- Surround for an outdoor charger's socket. It carries the hinged lid and two light arcs. V-0; 20,000 a year.
- Datum: socket axis on the cover's face; y up, z out; mm.
- Cover: 2.9 screws from behind at (±33,±23.5), reaching z 9. Fascia 2 thick, opening R48.9, flat at y 46.9.
- Socket: R29, rim at z 13.7. Rainwater leaves it downward at z 3.2, into the bezel.
- Lid: R36.3, 3 thick, front at z 18.5; 28.4-wide tab down to y −47, lifted by a finger. Rests at z 13.5.
- Hinge: 3×45 pin at y 40.5, z 13.5; knuckle R5, 29.3 wide. Spring loop bears 5.75 below the pin.
- Two 5-wide heels at x ±11.7 stop the lid at 100°. 30 N at its edge gives 30×87.5/7 = 375 N there.
- Magnet: 6×2 at (0,−37), top z 13.5.
- Arcs: R42.8, 2.8 wide, 49°, left and right.

This part must hold a lid, pass light and get rid of water, all in front of the sealed cover. It is moulded in PC V0 as a hollow shell with 2.2 mm walls. Water from the socket falls into the hollow and leaves by a notch 6 mm wide and 6 mm high at the bottom. The fascia's edge lies close below the back 2 mm of that height, so 4 mm is clear; a notch 4 mm high would keep only 2 mm. It ends 0.3 mm short of the finger pocket's floor, so it can't be much higher.

The lid lies in a recess 5 mm deep with 0.7 mm round its edge. A pocket under the tab lets a finger in. The hinge pin is pressed in from the side, and its bores hold it on both sides of the knuckle.

The deeper hinge pocket gives the heels room to swing. They pass through two windows and stop under a 1.8 mm roof, with a wall behind each window to carry it. At 375 N the short lever makes this the critical spot, and it has to be tested.

Four blind bosses take the screws from behind, so none shows. The 2.95 mm arc slots leave the lenses a little play.

The model, in build123d:

```python
"""Bezel. Here z 0 is its front face, which is z 18.5 in the brief; x and y are the same."""

import math
from build123d import *

DRAFT = 0.6
PILOT_D = 2.5
SHUT_OFF = 4
BEZEL_R = 48
BEZEL_FLAT = 46
BEZEL_H = 18.5
BEZEL_WALL = 2.2
FLAP_R = 36.3
TAB_W = 28.4
FLAP_GAP = 0.7
FLAP_SEAT = 5
TAB_BLEND = 2.5
HINGE_Y, KNUCKLE_R, HINGE_D, HINGE_L = 40.5, 5, 3, 45
ARC_R, ARC_W, ARC_ANGLE = 42.8, 2.8, 49
POCKET_REACH = 5.75
POCKET_DEPTH = 13.9
HEEL_W = 5
HEEL_REACH = 8.2
HEEL_ROOF = 1.8
MAGNET_AT = [(0, -37)]
MAGNET_D = 6
MAGNET_T = 2
NOTCH_W, NOTCH_H = 6, 6  # drains the bezel; the fascia's edge lies close below its back 2 mm
SOCKET_R = 29
SOCKET_BOSS_D = 8
SOCKET_SCREWS = [(i * 33, j * 23.5) for i in (-1, 1) for j in (-1, 1)]
CENTRE = [(0, 0)]
ON_BASE = (Align.CENTER, Align.CENTER, Align.MIN)
ABOVE = (Align.CENTER, Align.MIN)
CUT = Mode.SUBTRACT


def slope(angle):
    return math.tan(math.radians(angle))


def up(z):
    return Plane.XY.offset(z)


def down(z):
    """Sketch plane that looks toward the back of the case (its x is mirrored)."""
    return Plane((0, 0, z), (-1, 0, 0), (0, 0, -1))


def cone(d, z0, z1, places=CENTRE, draft=DRAFT, mode=Mode.ADD):
    """Round bosses or holes, d across at z0 and narrowing toward z1 (widening, if the draft is negative)."""
    length = abs(z1 - z0)
    with Locations(*[Pos(x, y, z0) * Rot(0 if z1 > z0 else 180, 0, 0) for x, y in places]):
        if draft:
            Cone(d / 2, d / 2 - length * slope(draft), length, align=ON_BASE, mode=mode)
        else:
            Cylinder(d / 2, length, align=ON_BASE, mode=mode)


def rod(d, z0, z1, places=CENTRE, mode=Mode.ADD):
    cone(d, z0, z1, places, 0, mode)


def bezel_outline(grow):
    Circle(BEZEL_R + grow)
    with Locations((0, BEZEL_FLAT + grow)):
        Rectangle(2 * BEZEL_R, 10, align=ABOVE, mode=CUT)


def arc_slot(width, turn=0):
    with BuildLine(mode=Mode.PRIVATE) as arc:
        CenterArc((0, 0), ARC_R, turn - ARC_ANGLE / 2, ARC_ANGLE)
    SlotArc(arc.edge(), width)


def tab_roots(sketch):
    return [v for v in sketch.vertices() if FLAP_R / 2 < abs(v.Y) < HINGE_Y - 1]


def make_flap_room(grow):
    """The flap's recess with its hinge and finger pockets, or (grown by a wall) the plastic round them."""
    with BuildPart() as p:
        with BuildSketch(down(0)) as seat:
            Circle(FLAP_R + FLAP_GAP + grow)
            Rectangle(TAB_W + 2 * (FLAP_GAP + grow), 120)
            fillet(tab_roots(seat), TAB_BLEND - FLAP_GAP)
        extrude(amount=FLAP_SEAT + grow, taper=DRAFT)
        for y0, y1, depth in ((HINGE_Y - POCKET_REACH - grow, 60, POCKET_DEPTH), (-60, grow - 43, 10)):
            with BuildSketch(down(0)), Locations((0, y0)):
                Rectangle(TAB_W + 2 * (FLAP_GAP + grow), y1 - y0, align=ABOVE)
            extrude(amount=depth + grow, taper=DRAFT)
    return p.part


def make_hinge_bore():
    """The hinge pin's seat in the bezel's right half, and the wider way in."""
    with BuildPart() as p:
        rod(HINGE_D, 0, HINGE_L / 2)
        cone(HINGE_D + 0.6, HINGE_L / 2 - 1, 35, draft=-1)
    return p.part.moved(Pos(0, HINGE_Y, -KNUCKLE_R) * Rot(0, 90, 0))


def make_arc_slots():
    with BuildPart() as p:
        with BuildSketch(up(-BEZEL_WALL)):
            arc_slot(ARC_W + 0.15)
            arc_slot(ARC_W + 0.15, 180)
        extrude(amount=BEZEL_WALL)
    return p.part


def make_bezel_windows():
    """Two windows under the flap's seat, whose roofs stop its heels, and the drain notch in the skirt."""
    high = BEZEL_H - KNUCKLE_R - HEEL_ROOF
    with BuildPart() as p:
        with BuildSketch(up(high - BEZEL_H)), Locations((0, HINGE_Y - HEEL_REACH - 0.4)), GridLocations(TAB_W - HEEL_W + 0.2, 0, 2, 1):
            Rectangle(HEEL_W + 0.75, HEEL_REACH - KNUCKLE_R + 0.1, align=ABOVE)
        extrude(amount=-high, taper=-SHUT_OFF)
        with BuildSketch(up(-BEZEL_H)), Locations((0, -BEZEL_R)):
            Rectangle(NOTCH_W, 4 * BEZEL_WALL)
        extrude(amount=NOTCH_H, taper=3)
    return p.part


with BuildPart() as p:
    with BuildSketch(up(-BEZEL_H)):
        bezel_outline(0.3)
    extrude(amount=BEZEL_H, taper=1)
    with BuildPart(mode=CUT):
        with BuildSketch(up(-BEZEL_H)):
            bezel_outline(0.3 - BEZEL_WALL)
        extrude(amount=BEZEL_H - BEZEL_WALL, taper=1)
        add(make_flap_room(BEZEL_WALL), mode=CUT)
        with BuildSketch(down(0)), Locations((0, HINGE_Y + 2)):
            Rectangle(2 * BEZEL_R, 9)
        extrude(amount=KNUCKLE_R + 3, taper=1, mode=CUT)
    cone(SOCKET_BOSS_D, -BEZEL_H, -1, SOCKET_SCREWS, -DRAFT)
    cone(PILOT_D, -BEZEL_H, -BEZEL_WALL, SOCKET_SCREWS, mode=CUT)
    cone(MAGNET_D + 3, -FLAP_SEAT, -FLAP_SEAT - MAGNET_T - 1.5, MAGNET_AT)
    # A wall behind each heel's window carries its roof
    with BuildSketch(down(-FLAP_SEAT)), Locations((0, HINGE_Y - HEEL_REACH - 1)), GridLocations(TAB_W - HEEL_W, 0, 2, 1):
        Rectangle(HEEL_W + 5.2, 3)
    extrude(amount=POCKET_DEPTH - FLAP_SEAT, taper=DRAFT)
    add([make_flap_room(0), make_bezel_windows()], mode=CUT)
    rod(MAGNET_D + 0.1, -FLAP_SEAT - MAGNET_T, -FLAP_SEAT, MAGNET_AT, CUT)
    fillet(p.edges().group_by(Axis.Z)[-1], 0.5)
    cone(2 * SOCKET_R + 0.8, -FLAP_SEAT, -FLAP_SEAT - BEZEL_WALL - 1, draft=-1, mode=CUT)
    add(make_arc_slots(), mode=CUT)
    bore = make_hinge_bore()
    add([bore, bore.mirror(Plane.YZ)], mode=CUT)

result = p.part
```
